We need the front cover of a robot wrist. It holds the outer ring of the roll bearing and keeps grease in and grit out. Take z = 0 at the cover's front face, forward positive, in mm.

- Bearing: 80 outside, its outer ring 65 inside, front face at z −19.5
- Body behind: front face at z −15, 80 bore, outline 104 round with 94 over four flats, M4 threads at radius 47, 26° either side of each flat's middle
- Turning spindle: 65 across from z −3.5 to −17, then 58
- Shaft seal on the spindle: 65 × 80 × 8, z −12 to −4
- A disc of 82 turns with the spindle, in front of z −3.5

A knock on the tool tilts the bearing with 100 N m. Screw heads mustn't stand proud. Yearly need: 600.

The cover has to press on the bearing and nothing else. Its 79.96 mm spigot reaches z −19.5, while the flange stops at −14.7, 0.3 mm short of the body. Without that gap a slightly narrow bearing would stay loose.

I turn it from C45 tube, mill the four flats and blacken it. The spigot is bored to 72 mm, so it clears the spindle and bears only on the outer ring. An O-ring groove, 77.5 mm in diameter, seals the spigot in the body with 1.25 mm of room for a 1.5 mm cord.

The shaft seal presses into an 80 mm seat from the front. Ahead of it an 83 mm recess gives the turning disc 0.5 mm all round.

Tilting loads the worst of the eight M4 screws with about 0.5 kN. Their heads sink 5.5 mm into 7.5 mm counterbores, which leave 1 mm of metal to the flats. Rims and counterbores are chamfered for the hand.

The model, in build123d:

```python
"""Wrist plate."""

import math
from build123d import *

SLIP = 0.04
BREAK = 0.5
EDGE = 0.3  # off a cut edge that a hand meets
CLEAR = {4: 4.5, 5: 5.5}
M4_SINK_D = 7.5
CORD_GROOVE = 2
WRIST_FLATS = 94
WRIST_D = 104
CASTING_FRONT = -15
BEARING_D = 80
BEARING_FRONT = -19.5
FRONT_SEAL, FRONT_SEAL_Z = (65, 80, 8), -12  # bore, outside, width
PLATE_RECESS_D, PLATE_BORE, PLATE_SINK = 83, 72, 5.5
PLATE_REAR = CASTING_FRONT + 0.3  # clear of the casting, so that its spigot clamps even the narrowest bearing
PLATE_RING_D, PLATE_RING_Z = 77.5, -17
PLATE_SCREW_R = 47
PLATE_SCREW_ANGLE = 26
PLATE_SCREWS = [90 * quarter + side * PLATE_SCREW_ANGLE for quarter in range(4) for side in (-1, 1)]


def C(size=BREAK):
    """A chamfer on a corner of a half section."""
    return "chamfer", size


def half_section(*corners):
    """The face to revolve: corners are (diameter, z), with C() where the edge is broken."""
    with BuildSketch() as sketch:
        with BuildLine():
            Polyline([(d / 2, z) for d, z, *_ in corners], close=True)
        make_face()
        for d, z, (kind, size) in (corner for corner in corners if len(corner) == 3):
            vertex = sketch.vertices().sort_by_distance((d / 2, z, 0))[0]
            chamfer(vertex, size) if kind == "chamfer" else fillet(vertex, size)
    return Plane.XZ * sketch.sketch


def band(bore, outside, rear, front):
    """The half section of a plain ring or groove."""
    return half_section((bore, rear), (outside, rear), (outside, front), (bore, front))


def polar(radius, angles, z=0):
    return [(radius * math.cos(math.radians(a)), radius * math.sin(math.radians(a)), z) for a in angles]


class Bored(BasePartObject):
    """A plain or flat-bottomed hole down from the current locations."""

    def __init__(self, d, depth):
        super().__init__(Solid.make_cylinder(d / 2, depth, Plane((0, 0, -depth))), mode=Mode.SUBTRACT)


class Broken(BasePartObject):
    """A chamfer on the mouth of a hole of d, at the current locations."""

    def __init__(self, d):
        super().__init__(Solid.make_cone(d / 2 - EDGE, d / 2 + EDGE, 2 * EDGE, Plane((0, 0, -2 * EDGE))), mode=Mode.SUBTRACT)


with BuildPart() as plate:
    recess, spigot = FRONT_SEAL_Z + FRONT_SEAL[2], BEARING_D - SLIP
    revolve(half_section((PLATE_RECESS_D, 0, C(EDGE)), (WRIST_D, 0, C()), (WRIST_D, PLATE_REAR, C(EDGE)), (spigot, PLATE_REAR), (spigot, BEARING_FRONT, C()), (PLATE_BORE, BEARING_FRONT),
                         (PLATE_BORE, FRONT_SEAL_Z), (FRONT_SEAL[1], FRONT_SEAL_Z), (FRONT_SEAL[1], recess, C()), (PLATE_RECESS_D, recess)), Axis.Z)
    revolve(band(PLATE_RING_D, BEARING_D, PLATE_RING_Z - CORD_GROOVE / 2, PLATE_RING_Z + CORD_GROOVE / 2), Axis.Z, mode=Mode.SUBTRACT)
    with BuildSketch(Plane.XZ, Plane.XZ.rotated((0, 0, 90))):  # each with a chamfer at both faces
        flat = WRIST_FLATS / 2
        Polygon((flat - BREAK, 0), (flat, -BREAK), (flat, PLATE_REAR + EDGE), (flat - EDGE, PLATE_REAR), (WRIST_D, PLATE_REAR), (WRIST_D, 0), align=None)
        mirror(about=Plane.YZ)
    extrude(amount=WRIST_D / 2, both=True, mode=Mode.SUBTRACT)
    with Locations(polar(PLATE_SCREW_R, PLATE_SCREWS)):
        Bored(CLEAR[4], -CASTING_FRONT)
        Bored(M4_SINK_D, PLATE_SINK)
        Broken(M4_SINK_D)

result = plate.part
```
